A magnetic encoder reads a small magnet on the end of an actuator's steel screw shaft. This part carries the magnet. Datum: the shaft's end face.

- The shaft is 12 mm across, with a 6 mm hole in its end, 9 mm deep, on the axis.
- The magnet is a disc, 6 mm across and 3 thick. Its outer face must lie 11 mm beyond the datum.
- Steel must stay 8 mm away from the magnet's back, or it draws off the field.
- The encoder's can surrounds the magnet with a 14 mm bore; its sensor lies 1.5 mm beyond the magnet's face.
- The shaft turns at up to 3,000 rpm, and the magnet must run true to it.
- 120 a year.

The holder has to be non-magnetic, stiff and concentric, so I turn it from 6061 bar.

A pin, 5.96 mm across and 8 mm long, is bonded in the shaft's hole and centres the part; the hole's extra 1 mm takes spare adhesive. The body is 9 mm across. Its shoulder sits on the shaft's end and sets the height, and it clears the encoder's bore by 2.5 mm all round.

The body is 10.5 mm long, with a flat-bottomed seat 2.5 mm deep in its end. That leaves exactly 8 mm of aluminium between magnet and steel. The magnet stands 0.5 mm proud, so its own face, not the holder's rim, sets the gap to the sensor. The seat is 6.1 mm across and is drilled in the same chucking as the body and the pin, which is turned behind the body before the part is cut off, so that the magnet runs true to the shaft.

The model, in OpenSCAD:

```openscad
// Magnet holder. The datum, the shaft's end face, lies at z = 82; the pin points up from it, and the magnet's seat opens downward.

$fn = 96;
eps = 0.01;

LEAD = 0.5;  // lead-in chamfer of spigots and bores
SLIP = 0.04;
MAGNET_D = 6;
MAGNET_H = 3;
MAGNET_Z = 71;
MAGNET_SUNK = 2.5;
HOLDER_D = 9;
HOLDER_PIN_D = 6;
HOLDER_PIN_L = 8;  // 8 of aluminium part the magnet from the steel shaft
SHAFT_Z = 82;

HOLDER_Z = MAGNET_Z + MAGNET_H - MAGNET_SUNK;

module magnet_holder() {
    r = HOLDER_D / 2;
    pin_r = (HOLDER_PIN_D - SLIP) / 2;
    top = SHAFT_Z + HOLDER_PIN_L;

    rotate_extrude()
        polygon([
            [0, HOLDER_Z],
            [r - LEAD, HOLDER_Z],
            [r, HOLDER_Z + LEAD],
            [r, SHAFT_Z],
            [pin_r, SHAFT_Z],
            [pin_r, top - LEAD],
            [pin_r - LEAD, top],
            [0, top]
        ]);
}

module magnet_seat() {
    translate([0, 0, HOLDER_Z - eps])
        cylinder(d = MAGNET_D + 0.1, h = MAGNET_SUNK + eps);
}

difference() {
    magnet_holder();
    magnet_seat();
}
```
